The blades of a folding drone propeller turn on two bolts that stand up from a hub. If only the hub held them, the blades' pull would bend the bolts. A part is needed that ties their upper ends together.

Measured from the rotor's axis, along the line through both bolts:
- M5 bolts at ±40 mm, each with an 8 mm steel spacer round it.
- Two 8 mm posts with M4 threads at ±16.9 mm. Their tops are level with the spacers.
- A 28 mm shim ring round each bolt lies 0.35 mm below the part and bears on it when the blade tilts; a spring inside the ring presses with 70 N.
- Pull at 4,300 rpm: 2.2 kN a blade, about half of it through this part.
- Outdoors, in spray.
- 1,200 a year, removed whenever a blade is changed.

All four seats are level, so a flat plate is enough, and the laser cuts it complete. I use 3 mm 6061-T6, tumbled and anodised.

The ends are 28 mm discs, which cover the shim rings fully. Between them the strap is 20 mm wide. A slot of 22 x 10 mm opens the middle and leaves two 5 mm bars. They are the weakest section: 1,100 N / (2 x 5 x 3 mm²) = 37 MPa, far below the yield of about 276.

The bolt holes are 5.2 mm, close round the M5 bolts, because these carry the pull. The holes over the posts are 4.5 mm, so the M4 screws have room and the bolts decide where the strap sits.

The model, in OpenSCAD:

```openscad
// Hub strap.

$fn = 96;

CLEAR_M4 = 4.5;
BOLT_R = 40;
ROOT_W = 32;
SPACER_BORE = 5.2;
HUB_W = 20;
GRIP_D = 28;
STRAP_T = 3;
STOP_D = 8;
BLADE_SWING = 120;
STRAP_WINDOW_L = 22;
STRAP_WINDOW_W = 10;
STOP_X = BOLT_R - (ROOT_W + STOP_D) / 2 / sin(BLADE_SWING);

// A circle at x and at -x
module pair(x, d) {
    for (side = [-1, 1])
        translate([side * x, 0])
            circle(d = d);
}

module slot(length, width) {
    hull()
        pair((length - width) / 2, width);
}

linear_extrude(height = STRAP_T)
    difference() {
        union() {
            slot(2 * BOLT_R + HUB_W, HUB_W);
            pair(BOLT_R, GRIP_D);
        }
        pair(BOLT_R, SPACER_BORE);
        pair(STOP_X, CLEAR_M4);
        slot(STRAP_WINDOW_L, STRAP_WINDOW_W);
    }
```
